A tension spring holds the earthing shaft of a 10 kV switch at either end of its quarter turn. We need the arm by which the spring pulls on that shaft.

Take the shaft's axis and the cross hole near its rear end as zero. The shaft is 25 mm thick there, the hole is 16.1 mm, and the shaft ends 17 mm behind it. The spring is 44 mm in diameter, of 8 mm wire, with hooks of 22 mm inside. It must swing past the end of the shaft, so its centre line lies 43 mm behind the hole. It acts 36 mm from the shaft's axis, and pulls at most 2100 N, at dead centre.

The handle is gripped about 450 mm out and may need no more than 250 N. The hook must go on by hand and not wander off. Indoors, unheated, down to -45 °C. Make 360 a year.

The spring has to cross behind the shaft's end, so the arm goes out from the shaft and then turns back, parallel to it. One bent rod does that.

It is 16 mm thick, to fill the cross hole, and reaches 15 mm past the shaft's axis, so its end stands 2.5 mm out of the far side for a weld. The bend has a centre-line radius of 24 mm and starts 12 mm from the axis, just where the rod leaves the shaft. The hook then sits on a straight pin.

At dead centre the pull bends the rod with 2100 N x 43 mm / 402 mm³ = 225 MPa, and the tight bend raises that by a third on its inner side, to 300 MPa. S235 would yield, so it is S355. The torque can't exceed 2100 N x 36 mm = 76 N·m, or 168 N at the grip before friction.

The pin's end is upset to 21 mm. The 22 mm hook slips over it slack; once drawn against the rod, it is held by a rim of 2.5 mm. The rim keeps it on the pin, but not in its place. On a plain pin the hook could creep 20 mm out to the rim, where the same pull would put 440 MPa on the bend, more than the 355 MPa at which S355 yields; or it could creep in until the coils rub on the shaft's end, which they clear by only 4 mm. So the pin has a groove for the hook, 1 mm deep with a radius of 4.5 mm, 43 mm behind the hole. It is turned before the rod is bent. The arm is zinc plated before it is welded into the shaft, with that end masked.

The part in CadQuery (millimetres):

```python
"""Earthing toggle arm."""

import cadquery as cq

TOGGLE_RS = (55, 36)
TOGGLE_D = 16
TOGGLE_TAIL = 15
TOGGLE_L = 72
TOGGLE_BEND = 24
TOGGLE_HEAD = (21, 5)
TOGGLE_GROOVE = (43, 1, 4.5)  # for the spring's hook: distance behind the cross hole, depth and radius

radius = TOGGLE_RS[1]

d, h = TOGGLE_HEAD
groove_y, groove_depth, groove_r = TOGGLE_GROOVE

toggle_path = (
    cq.Workplane("XY")
    .moveTo(-TOGGLE_TAIL, 0)
    .lineTo(radius - TOGGLE_BEND, 0)
    .tangentArcPoint((TOGGLE_BEND, TOGGLE_BEND), relative=True)
    .lineTo(radius, TOGGLE_L)
)

bent_rod = (
    cq.Workplane("YZ", origin=(-TOGGLE_TAIL, 0, 0))
    .circle(TOGGLE_D / 2)
    .sweep(toggle_path)
)

head = (
    cq.Workplane("XZ", origin=(radius, TOGGLE_L, 0))
    .circle(d / 2)
    .extrude(h)
)

groove = (
    cq.Workplane("XY", origin=(radius, groove_y, 0))
    .moveTo(TOGGLE_D / 2 - groove_depth + groove_r, 0)
    .circle(groove_r)
    .revolve(360, (0, 0), (0, 1))
)

result = bent_rod.union(head).cut(groove)
```
